Design a shelf for a plasma cleaner that also serves as an electrode. Nine are stacked 56 mm apart, alternately live and earthed, all to one design: 540 a year.

Datum is the middle of the front edge, top face. Insulating guides at 45, 295 and 545 mm back hold the sides, in slots 2.5 mm high; their faces are 450 mm apart, the slots' roots 472. A contact pin, with an M4 stud and 8 mm hexagon, mounts 587 mm back and 10.5 down, 120 left (live) or right (earthed).

On top lies a tray, 444 x 560 mm with a 6 mm rim, whose back must stop at 566. Gas and glow must pass its 16 mm square holes, 14 across and 17 deep at a pitch of 30, centred 286 back. Parts are 30 mm high, up to 2 kg a tray. The shelf is hand-washed.

Sheet suits a light shelf that slides out for washing. I use 2 mm 5052, which bends well and stands oxygen plasma. It has 238 square holes in line with the tray's. A turret punches these with one tool, and lances the two tray stops, which stand 6 mm high. Sharp punched edges, and square corners on the lips and stops, would cut the hands that wash the shelf. So the drawing calls for every edge, holes included, to be deburred and broken by 0.3 mm, and the free corners of the lips and stops are rounded to 2 mm.

The sheet is 470 mm wide, so 10 mm of each edge sits in the guides. Front and rear are bent down into lips 444 mm wide, which pass between the guides. With shelf, tray and parts at 37 N, the two lips alone would sag about 0.5 mm over 450 mm. A flat sheet, even without holes, would sag 1.6 mm.

The lips are 16 mm deep. The pin's hexagon reaches 15.1 mm down and so seats fully, and 56 - 16 - 6 = 34 mm stays clear for parts. The rear lip has a hole at each side, so one shelf serves as live or earthed.

The part in FreeCAD (millimetres):

```python
"""Electrode. Top face on z = 0. Its pin goes in the left hole for a live shelf, in the right one for an earthed shelf."""

import FreeCAD as App
import Part
from FreeCAD import Vector

ROOM = 500
SHELF_W = 470
SHELF_L = 587
SHELF_T = 2
SHELF_LIP = 16
SHELF_CORNER_R = 2  # free corners of lips and stops; the drawing also calls for every edge to be deburred and broken by 0.3, as the shelf is washed by hand
TRAY_L = 560
TAB_X, TAB_W, TAB_L, TAB_Y = 90, 20, 7, 567  # lanced stops keep the tray off the bars behind the shelf, which the contact pins plug into
TRAY_Y = TAB_Y - (SHELF_T + TRAY_L) / 2
SHELF_HOLE, SHELF_HOLE_PITCH, SHELF_HOLES = 16, 30, (14, 17)  # square, and in line through tray and electrode
COMB_T = 25
BUS_X = 120
PIN_DROP = 10.5
CLEARANCE = {3: 3.4, 4: 4.5, 5: 5.5, 6: 6.6, 8: 9}  # ISO 273, medium
EPS = 1e-4


def grid(du, dv, nu=2, nv=2, middle=(0, 0)):
    return [(middle[0] + (i - (nu - 1) / 2) * du, middle[1] + (j - (nv - 1) / 2) * dv) for i in range(nu) for j in range(nv)]


TRAY_STOPS = grid(2 * TAB_X, 0, 2, 1, (0, TAB_Y - TAB_L / 2))


def openings(w, h, places):
    """Rectangular cutters through the sheet, centred on the places."""
    return [Part.makeBox(w, h, SHELF_T, Vector(x - w / 2, y - h / 2, -SHELF_T)) for x, y in places]


def bent_block(lip, inset, radius):
    """A block from the lips' lower edge up to the sheet, with its two bends rounded."""
    block = Part.makeBox(2 * lip, SHELF_L - 2 * inset, SHELF_LIP - inset, Vector(-lip, inset, -SHELF_LIP))
    bends = [e for e in block.Edges if abs(e.CenterOfMass.x) < EPS and abs(e.CenterOfMass.z + inset) < EPS]
    return block.makeFillet(radius, bends)


def plain_electrode():
    lip, edge, fold = ROOM / 2 - COMB_T - 3, SHELF_W / 2, 2 * SHELF_T
    shelf = bent_block(lip, 0, fold).cut(bent_block(lip, SHELF_T, SHELF_T))
    ends = [e for e in shelf.Edges if abs(abs(e.CenterOfMass.x) - lip) < EPS and abs(e.CenterOfMass.z + SHELF_LIP) < EPS]
    shelf = shelf.makeFillet(SHELF_CORNER_R, ends)

    plate = Part.makeBox(2 * edge, SHELF_L - 2 * fold, SHELF_T, Vector(-edge, fold, -SHELF_T))
    corners = [e for e in plate.Edges if abs(e.CenterOfMass.z + SHELF_T / 2) < EPS]
    shelf = shelf.fuse(plate.makeFillet(8, corners)).removeSplitter()

    holes = grid(SHELF_HOLE_PITCH, SHELF_HOLE_PITCH, *SHELF_HOLES, (0, TRAY_Y))
    shelf = shelf.cut(openings(SHELF_HOLE, SHELF_HOLE, holes))
    pins = [
        Part.makeCylinder(CLEARANCE[4] / 2, SHELF_T, Vector(x, SHELF_L - SHELF_T, -PIN_DROP), Vector(0, 1, 0))
        for x in (-BUS_X, BUS_X)
    ]
    return shelf.cut(pins)


plain, face = plain_electrode(), TAB_Y - SHELF_T / 2
slots = []
for slot in openings(TAB_W, TAB_L, TRAY_STOPS):  # each lanced stop leaves its own round corners in the sheet
    front = [e for e in slot.Edges if abs(e.CenterOfMass.y - TAB_Y + TAB_L) < EPS and abs(e.CenterOfMass.z + SHELF_T / 2) < EPS]
    slots.append(slot.makeFillet(SHELF_CORNER_R, front))
shelf = plain.cut(slots)
tabs = []
for x, _ in TRAY_STOPS:
    tab = Part.makeBox(TAB_W, SHELF_T, TAB_L + SHELF_T / 2, Vector(x - TAB_W / 2, face, -SHELF_T))
    corners = [e for e in tab.Edges if abs(abs(e.CenterOfMass.x - x) - TAB_W / 2) < EPS and abs(e.CenterOfMass.z - TAB_L + SHELF_T / 2) < EPS]
    tab = tab.makeFillet(SHELF_CORNER_R, corners)
    bend = [e for e in tab.Edges if abs(e.CenterOfMass.y - face) < EPS and abs(e.CenterOfMass.z + SHELF_T) < EPS]
    tabs.append(tab.makeFillet(SHELF_T / 2, bend))

result = shelf.fuse(tabs).removeSplitter()
Part.show(result)
```
